A motor shaft has to turn the spindle of its position sensor at up to 2,000 rpm without backlash, though the two may lie 0.1 mm out of line. The motor shaft's end is 30 mm across, with a 9 mm centre hole; the spindle's end faces it 4.5 mm away and is 10 mm across. Each end has a slot right across it, 4 mm wide and 5.5 mm deep, and the two slots stand at 90° to each other. The shaft moves along its axis by a few tenths as it warms, and must never push on the sensor. It is about 100 °C there, the torque is only bearing friction, and 6,000 are wanted a year.

Two crossed slots suit an Oldham coupling: a disc with a tongue on each face, each free to slide along its slot. I mould it in glass-filled PBT, which stays stiff at 100 °C and runs dry on steel.

The disc is 20 mm across and 3 mm thick, which leaves 1.5 mm of end room. The tongues are 5 mm high, so they can't touch the slots' floors. One is 18 mm long, to bear well outside the centre hole, and the other 10 mm, to suit the spindle.

To remove backlash, each tongue is split by a 1 mm slit and is 4.1 mm wide at a crest, 0.1 more than its slot, so it springs in. The crest stands 3 mm from the disc and bears inside the slot, clear of its mouth. The tip narrows to 3.5 mm for entry. The slit runs 0.8 mm into the disc and ends in radii, which spares the root.

The model, in CadQuery:

```python
"""Coupling. Oldham coupling: two crossed tongues, split so that they spring into their slots. Each bears on a crest, clear of the slot's mouth."""

import math
import cadquery as cq

CORE_DRAFT = 2
CODER_BEARING = (10, 22, 6)
COUPLING_D = 20
COUPLING_T = 3
TONGUE_W = 4
TONGUE_H = 5
TONGUE_SLIT = 1
TONGUE_GRIP = 0.1
TONGUE_ROOT_W, TONGUE_CREST, TONGUE_TIP_W, SLIT_SINK, SLIT_R = 3.9, 3, 3.5, 0.8, 0.4


def rise(length, angle):
    return length * math.tan(math.radians(angle))


def mirrored(corners):
    return corners + [(u, -v) for u, v in corners[::-1]]


tongue = mirrored([(0, TONGUE_ROOT_W / 2), (TONGUE_CREST, (TONGUE_W + TONGUE_GRIP) / 2), (TONGUE_H, TONGUE_TIP_W / 2)])
slit = mirrored([(-SLIT_SINK, TONGUE_SLIT / 2), (TONGUE_H, TONGUE_SLIT / 2 + rise(SLIT_SINK + TONGUE_H, CORE_DRAFT))])
slit_sketch = cq.Sketch().polygon(slit + slit[:1]).vertices("<X").fillet(SLIT_R)

part = cq.Workplane("XY").circle(COUPLING_D / 2).extrude(COUPLING_T / 2, both=True)
for way, along, length in ((1, (1, 0, 0), COUPLING_D - 2), (-1, (0, 1, 0), CODER_BEARING[0])):
    across = cq.Plane(origin=(0, 0, way * COUPLING_T / 2), xDir=(0, 0, way), normal=along)
    part = part.union(cq.Workplane(across).polyline(tongue).close().extrude(length / 2, both=True))
    part = part.cut(cq.Workplane(across).placeSketch(slit_sketch).extrude(length / 2, both=True))

result = part
```
